This is the pivot end of a 1.5 m lifting link. The link is a round steel tube, 90 mm outside with a 4 mm wall, and meets the pivot axis at right angles in its middle.

- Two sealed roller bearings, 25 x 52 x 18, one at each end, with outer rings tight in your part. Their shoulders should be open to 46 mm.
- The link swings through 63 degrees between two cheeks whose inner faces are 226 mm apart. A 5 mm spacer sits between each cheek and its bearing.
- Load up to 33 kN along the link, plus 2 kN m of twist about the link.
- Other moving parts pass nearby: stay within 75 mm of the pivot axis.

Indoors with oily dust. 150 a year.

The width follows from the gap: 226 less two 5 mm spacers leaves 216 mm. Putting the bearings flush with the ends spreads them as far as possible, which is what the 2 kN m of twist needs.

I turn it from thick S355 tube. The middle 100 mm is 100 mm in diameter, larger than the 90 mm link. The link's end can then be coped to sit on it all round, and the weld closes without a gap. Beyond that it tapers over 15 mm to 70 mm, which still leaves 9 mm of wall round each bearing and saves weight.

The bore is 46 mm, with a seat 18 mm deep at each end, 0.04 mm under the bearing's 52. The seats are bored after welding, since the heat would pull finished ones out of round and out of line.

The part in build123d (millimetres):

```python
"""Head boss."""

from build123d import *

RING_FIT = 0.04
CHEEK_IN = 113
BOSS_D, BOSS_BELLY, BOSS_TAPER, BOSS_END_D = 100, 100, 15, 70  # a boss is wider than the tube where that meets it, so that the cope closes all round
PIVOT_BEARING, BEARING_SHOULDER_D = (25, 52, 18), 46  # 22205
SHORT_SPACER = 5


def revolved(profile):
    """The solid of a profile of (r, z); a third number chamfers that corner, or rounds a square one if it is negative."""
    corners = []
    for before, corner, after in zip(profile[-1:] + profile[:-1], profile, profile[1:] + profile[:1]):
        here, size = Vector(corner[0], 0, corner[1]), (*corner, 0)[2]
        corners.append([here + (Vector(p[0], 0, p[1]) - here).normalized() * abs(size) if size else here for p in (before, after)] + [here, size])
    edges = []
    for (start, end, here, size), following in zip(corners, corners[1:] + corners[:1]):
        if size:
            edges.append(Edge.make_line(start, end) if size > 0 else Edge.make_tangent_arc(start, here - start, end))
        if (end - following[0]).length > 1e-6:
            edges.append(Edge.make_line(end, following[0]))
    return Solid.revolve(Face(Wire(edges)), 360, Axis.Z)


def link_boss(half, *outside):
    """outside: its profile from the middle to one end."""
    seat, inner, width = (PIVOT_BEARING[1] - RING_FIT) / 2, BEARING_SHOULDER_D / 2, PIVOT_BEARING[2]
    upper = [*outside, (seat, half, 0.5), (seat, half - width), (inner, half - width)]
    with BuildPart() as part:
        add(revolved([(r, -z, *edge) for r, z, *edge in upper[::-1]] + upper))
    return part.part


half = CHEEK_IN - SHORT_SPACER

result = link_boss(half, (BOSS_D / 2, BOSS_BELLY / 2), (BOSS_END_D / 2, BOSS_BELLY / 2 + BOSS_TAPER), (BOSS_END_D / 2, half, 1))
```
